- Lower half of a sensor box on a small robot. Datum: middle of its underside, x forward, z up.
- Below: four foam pads, 7 mm across, on the robot's deck, 3 mm high when squeezed. Shoulder screws, 2 mm with M1.6 ends, come up through them at x −14 and 27.6, y ±18.
- Above the same points: a circuit board with its underside at z 12.8, held by M3 studs.
- Metal cover, 70 × 55, lower edge at z 19.5. Inside it is 66.4 × 51.4 with 5.5 corners. Grooves 0.8 deep and 2 high run along its long walls, at z 24.7. Two M2.5 screws pass its rear wall at y ±19.5, z 36.
- A switch lever leaves at the rear, y 14.6, z 16.6.
- Loads: 50 N down on the studs together; 15 N when the robot is lifted by the cover.
- 10 a year.

At ten a year, a tray with posts, lip and catches is best printed whole, in PETG, standing on its underside.

Four 9 mm posts carry the board, with an insert at each end. Below, each has a pocket 1.5 mm deep for its pad, so the underside hangs 1.5 mm over the deck. A 50 N push closes that gap and the deck takes the load.

A lip 7 mm high and 1.2 mm thick enters the cover with 0.15 mm of play. Its four barbs stand out 0.6 mm and must spring 0.45 mm. A slot under each leaves a beam 26 mm long that bends along the layers, at 12 × 0.45 × 1.2 / 26² = 1 % strain.

The barbs only locate the cover. For lifting, two columns in the rear corners rise to z 40 and take the M2.5 screws in inserts. A notch in the rear wall frees the switch lever.

CAD program (CadQuery, mm):

```python
"""Sensor base."""

import cadquery as cq

SIDES = (-1, 1)  # right, left
INSERT_L = 4
LEAD_IN = 0.3
PCB = 1.6
FRONT_SLOT_X = 44.6
MIDDLE_SLOT_X = (3, 8)
BOX, BOX_R, BOX_X = (70, 55, 58), 5, 17
PAD_POCKET_D, PAD_POCKET = 8, 1.5
SHOULDER_M = 1.6
BASE_INSERT_L = 3
SEAM_Z, RIM_H, BASE_TAPER = 19.5, 1.2, 1.2
BASE_FOOT = 1.2
BASE_FLOOR, LIP_H, LIP_T, LIP_PLAY = 2, 7, 1.2, 0.15
COVER_WALL = 1.8
COVER_INNER_R = 5.5
BARB, BARB_L, BARB_X, BARB_Z = 0.6, 5, 14.5, 5.2
BEAM_L, BEAM_H, BEAM_SLOT = 26, 3.6, 1.2  # the part of the lip that springs with each barb
GROOVE_H = 2
COLUMN_X, COLUMN_Y, COLUMN_H = -27.5, 16, 40  # the inner faces and the top of the columns in the base's rear corners
COVER_SCREW_Y, COVER_SCREW_Z = 19.5, 36  # through the cover's rear wall into the columns, so that the robot may be lifted by its box
POSTS = [(x - BOX_X, side * 18) for x in (MIDDLE_SLOT_X[0], FRONT_SLOT_X) for side in SIDES]
POST_D = 9
POST_FOOT_D = 12
POST_H = 12.8
SLIDE_AT = (-25, 13.6)


def rounded(length, width, r):
    """A rectangle with rounded corners."""
    return cq.Sketch().rect(length, width).vertices().fillet(r)


length, width, _ = BOX
lip_in = COVER_WALL + LIP_PLAY
wall = lip_in + LIP_T
sections = [
    rounded(length - 2 * inset, width - 2 * inset, BOX_R - inset / 2).moved(cq.Location(cq.Vector(0, 0, z)))
    for z, inset in ((0, BASE_TAPER + BASE_FOOT), (BASE_FOOT, BASE_TAPER), (SEAM_Z - RIM_H, 0.3))
]
base = cq.Workplane("XY").placeSketch(*sections).loft(ruled=True)
rim = cq.Workplane("XY", origin=(0, 0, SEAM_Z - RIM_H)).placeSketch(rounded(length, width, BOX_R)).extrude(RIM_H)

# the lip and its four barbs, ramped at 25 degrees to go on and 45 to hold
lip = (
    cq.Workplane("XY", origin=(0, 0, SEAM_Z))
    .placeSketch(rounded(length - 2 * lip_in, width - 2 * lip_in, COVER_INNER_R - LIP_PLAY))
    .extrude(LIP_H)
    .faces(">Z")
    .edges()
    .chamfer(LEAD_IN)
)
base = base.union(rim).union(lip)
y, z = width / 2 - lip_in, SEAM_Z + BARB_Z - GROOVE_H / 2 - LIP_PLAY
barbs = (
    cq.Workplane("YZ")
    .polyline([(y, z), (y + BARB, z + BARB), (y + BARB, z + BARB + 0.4), (y, z + 3 * BARB + 0.5)])
    .close()
    .extrude(BARB_L / 2, both=True)
    .mirror("XZ", union=True)
)
for end in SIDES:
    base = base.union(barbs.translate((end * BARB_X, 0, 0)))

# a slot under each barb leaves it on a beam that bends along the layers
base = base.cut(
    cq.Workplane("XY", origin=(0, 0, SEAM_Z + LIP_H - BEAM_H - BEAM_SLOT))
    .pushPoints([(end * BARB_X, 0) for end in SIDES])
    .rect(BEAM_L, width)
    .extrude(BEAM_SLOT)
)
base = base.cut(
    cq.Workplane("XY", origin=(0, 0, BASE_FLOOR))
    .placeSketch(rounded(length - 2 * wall, width - 2 * wall, COVER_INNER_R - LIP_PLAY - LIP_T))
    .extrude(SEAM_Z + LIP_H)
)

# posts, with a pocket for a pad and an M1.6 insert below, and an M3 insert above
post = (
    cq.Workplane("XZ")
    .polyline([
        (0, 0),
        (POST_D / 2, 0),
        (POST_D / 2, BASE_FLOOR),
        (POST_FOOT_D / 2, BASE_FLOOR),
        (POST_D / 2, BASE_FLOOR + BASE_INSERT_L),
        (POST_D / 2, POST_H),
        (0, POST_H),
    ])
    .close()
    .revolve(360, (0, 0, 0), (0, 1, 0))
)
for x, y in POSTS:
    base = base.union(post.translate((x, y, 0)))
base = (
    base.cut(cq.Workplane("XY").pushPoints(POSTS).circle(PAD_POCKET_D / 2).extrude(PAD_POCKET))
    .cut(cq.Workplane("XY").pushPoints(POSTS).circle((SHOULDER_M + 1) / 2).extrude(POST_H))
    .cut(cq.Workplane("XY", origin=(0, 0, POST_H)).pushPoints(POSTS).circle(2).extrude(-(INSERT_L + 2)))
)

# columns, which the cover's rear wall is screwed against, each with an M2.5 insert
back, flank = COVER_WALL - length / 2, width / 2 - lip_in
columns = (
    cq.Workplane("XY", origin=(back, COLUMN_Y, BASE_FLOOR))
    .box(COLUMN_X - back, flank - COLUMN_Y, COLUMN_H - BASE_FLOOR, centered=False)
    .edges("|Z")
    .edges("<X and >Y")
    .fillet(COVER_INNER_R)
    .faces(">Z")
    .edges("%CIRCLE")
    .chamfer(2 * LEAD_IN)
    .mirror("XZ", union=True)
)
base = base.union(columns).cut(
    cq.Workplane("YZ", origin=(back, 0, 0))
    .pushPoints([(side * COVER_SCREW_Y, COVER_SCREW_Z) for side in SIDES])
    .circle(1.75)
    .extrude(COLUMN_X - back)
)

# notch for the slide switch
base = base.cut(
    cq.Workplane("XY", origin=(-length / 2, SLIDE_AT[1], POST_H + PCB + 0.6))
    .rect(2 * wall + 2, 2 * (COLUMN_Y - SLIDE_AT[1]))
    .extrude(SEAM_Z)
)

result = base
```
